Between the two tips of a robot's forearm is a 56 mm round opening, through which a fitter reaches the screws that hold the forearm on. It needs a lid. The machined land round it measures 70 mm across and 88 mm high, with 8 mm corners, and has M3 threads at ±28 mm across and ±36 mm up and down from the opening's centre. A soft ring seal lies in a groove that ends at 65 mm diameter, and the lid must press flat on the metal outside it. The wrist swings past and comes within 5 mm of the land, so lid and screw heads together must stay below that. Coolant splashes straight onto it, and the arm has to survive 1 m of water. 400 wanted per year.

The 5 mm left by the wrist rules out a domed or ribbed lid. I use flat 5052-H32 aluminium, 2 mm thick, with button-head screws 1.65 mm high. Together they stand 3.65 mm above the land and leave 1.35 mm of the allowance.

The thin sheet is stiff enough over so small an opening. Under a metre of water, a plate supported at 32.5 mm radius bows by about 0.01 mm, so the seal stays evenly pressed.

The outline repeats the 70 × 88 mm land with its 8 mm corners, so no edge catches or overhangs. Four 3.4 mm holes match the threads, outside the seal, so their leakage doesn't matter. The blank is laser cut, deburred and painted, with nothing to bend or machine.

The model, in build123d:

```python
"""Crotch lid."""

import math
from dataclasses import dataclass, field, replace
from build123d import *

PITCH = {3: 0.5, 4: 0.7, 5: 0.8, 6: 1, 8: 1.25, 10: 1, 16: 1.5}  # M10 and M16 are the fine threads of fittings
CLEARANCE = {3: 3.4, 4: 4.5, 5: 5.5, 6: 6.6, 8: 9, 12: 13.5}
COUNTERBORE = {3: 6, 4: 8, 5: 9.5, 6: 11, 8: 14}
HEADS = {"ISO4762": {3: (5.5, 3, 2.5), 4: (7, 4, 3), 5: (8.5, 5, 4), 6: (10, 6, 5), 8: (13, 8, 6)},  # diameter, height, key
         "ISO7380": {3: (5.7, 1.65, 2), 4: (7.6, 2.2, 2.5), 8: (14, 4.4, 5)}}
CAP, BUTTON = HEADS


def sign(way):
    return -1 if way[0] == "-" else 1


def point(way, level, spot=(0, 0)):
    """The point at level along the axis of way; spot gives the other two of x, y, z in their order."""
    coordinates = list(spot)
    coordinates.insert("xyz".index(way[-1]), level)
    return Vector(*coordinates)


def facing(way, level, spot=(0, 0), turn=0):
    """The place whose z points along way."""
    return Plane(point(way, level, spot), point(way, 0, (1, 0)), point(way, sign(way))).location * Rot(0, 0, turn)


def sheet(axis, level):
    """The sketch plane across an axis, with the other two of x, y, z as its coordinates."""
    return facing("-y" if axis[-1] == "y" else "+" + axis[-1], level)


def corners(a, b, centre=(0, 0)):
    return [(centre[0] + i * a, centre[1] + j * b) for i, j in ((1, 1), (-1, 1), (-1, -1), (1, -1))]


def joined(bends):
    """The face inside bends (start, middle, end of each arc), with straight lines from one to the next."""
    edges = []
    for (start, middle, end), following in zip(bends, bends[1:] + bends[:1]):
        if (end - start).length > 1e-6:
            edges.append(Edge.make_three_point_arc(start, middle, end))
        if (following[0] - end).length > 1e-6:
            edges.append(Edge.make_line(end, following[0]))
    face = Face(Wire(edges))
    return face if face.normal_at().Z > 0 else -face


def outline(*points):
    """A polygon; a third number rounds that corner."""
    bends = []
    for k, corner in enumerate(points):
        here, radius = Vector(*corner[:2]), corner[2] if len(corner) > 2 else 0
        back, on = ((Vector(*points[j % len(points)][:2]) - here).normalized() for j in (k - 1, k + 1))
        half = math.radians(back.get_angle(on)) / 2
        leg = radius / math.tan(half)
        bends.append((here + back * leg, here + (back + on).normalized() * (radius / math.sin(half) - radius) if radius else here, here + on * leg))
    return joined(bends)


def oblong(a0, a1, b0, b1, radius=0):
    return outline((a0, b0, radius), (a1, b0, radius), (a1, b1, radius), (a0, b1, radius))


def panel(width, height, radius=0, centre=(0, 0)):
    return oblong(centre[0] - width / 2, centre[0] + width / 2, centre[1] - height / 2, centre[1] + height / 2, radius)


def disc(diameter, centre=(0, 0)):
    return Face(Wire.make_circle(diameter / 2, Plane((*centre, 0))))


def pad(sketch, axis, start, end, draft=0, mode=Mode.ADD):
    """Extrudes a sketch along an axis; with draft it narrows from start to end."""
    way = point(axis, end - start)
    extrude([face if face.normal_at().dot(way) > 0 else -face for face in (sheet(axis, start) * sketch).faces()], abs(end - start), taper=draft, mode=mode)


def pocket(sketch, axis, start, end, draft=0):
    pad(sketch, axis, start, end, draft, Mode.SUBTRACT)


def spun(profile, place):
    return place * Solid.revolve(Plane.XZ * outline(*profile), 360, Axis.Z)


@dataclass
class Holes:
    """Holes that open toward way at level: drilled, reamed, tapped (with a pilot below, if blind) or flat-bottomed."""
    kind: str
    way: str
    level: float
    spots: list
    d: float
    depth: float
    through: bool = False
    above: float = 2  # how far the metal round the mouth may stand over level
    frame: Location = field(default_factory=Location)

    @property
    def pilot(self):
        """Diameter and depth of the drilling under a blind thread or reamed hole."""
        return (round(self.d - PITCH[self.d], 1), self.depth + 2 * PITCH[self.d]) if self.kind == "tap" else (round(self.d) - 0.2, self.depth + 1)

    def places(self):
        return [self.frame * facing(self.way, self.level, spot) for spot in self.spots]

    def spot_faces(self, d, above=3):
        return replace(self, kind="flat", d=d, depth=0, through=False, above=above)

    def solids(self):
        depth = self.depth + self.through
        profile = [(0, self.above), (self.d / 2, self.above), (self.d / 2, -depth)]
        if self.kind in ("tap", "ream") and not self.through:
            profile += [(self.pilot[0] / 2, -depth), (self.pilot[0] / 2, -self.pilot[1])]
        return [spun([*profile, (0, profile[-1][1])], place) for place in self.places()]


@dataclass
class Bolts:
    """A set of screws with their heads toward way. They clamp grip onto the face at level, which has the threads."""
    way: str
    level: float
    spots: list
    size: int
    length: float
    grip: float
    head: str = CAP
    wall: float = 0  # thickness of the threaded wall, if the holes go through it
    sunk: float = 0  # depth of the counterbores or spot faces
    painted: bool = False
    frame: Location = field(default_factory=Location)

    @property
    def name(self):
        return f"{'Painted screw' if self.painted else 'Screw' if self.head == CAP else 'Button screw'} M{self.size}x{self.length:g}"

    @property
    def seat(self):
        return self.level + sign(self.way) * self.grip

    @property
    def threads(self):
        depth = self.wall or math.ceil(2 * (self.length - self.grip + 1.5 * PITCH[self.size])) / 2
        return Holes("tap", self.way, self.level, self.spots, self.size, depth, bool(self.wall), frame=self.frame)

    @property
    def holes(self):
        return Holes("drill", self.way, self.seat, self.spots, CLEARANCE[self.size], self.grip, True, frame=self.frame)

    @property
    def sinks(self):
        return Holes("flat", self.way, self.seat, self.spots, COUNTERBORE[self.size], 0, above=self.sunk, frame=self.frame)

    def solids(self):
        """What the clamped piece gives up."""
        return self.holes.solids() + (self.sinks.solids() if self.sunk else [])

    def places(self):
        return self.holes.places()

    def at(self, place):
        """The same screws on a unit that stands at place."""
        return replace(self, frame=place * self.frame)


GAP_X = 330
CROTCH_LID = (70, 88)
CROTCH_LID_T = 2
CROTCH_LAND = GAP_X + 3
CROTCH_BOLTS = Bolts("+x", CROTCH_LAND, corners(28, 36), 3, 8, CROTCH_LID_T, BUTTON)


def flat(face, thickness, spots=(), d=0, window=None):
    with BuildPart() as piece:
        pad(face, "z", 0, thickness)
        if window:
            pocket(window, "z", 0, thickness)
        for spot in spots:
            pocket(disc(d, spot), "z", 0, thickness)
    return piece.part


face = panel(*CROTCH_LID, 8)
thickness = CROTCH_LID_T
bolts = CROTCH_BOLTS

result = flat(face, thickness, bolts.spots, CLEARANCE[bolts.size])
```
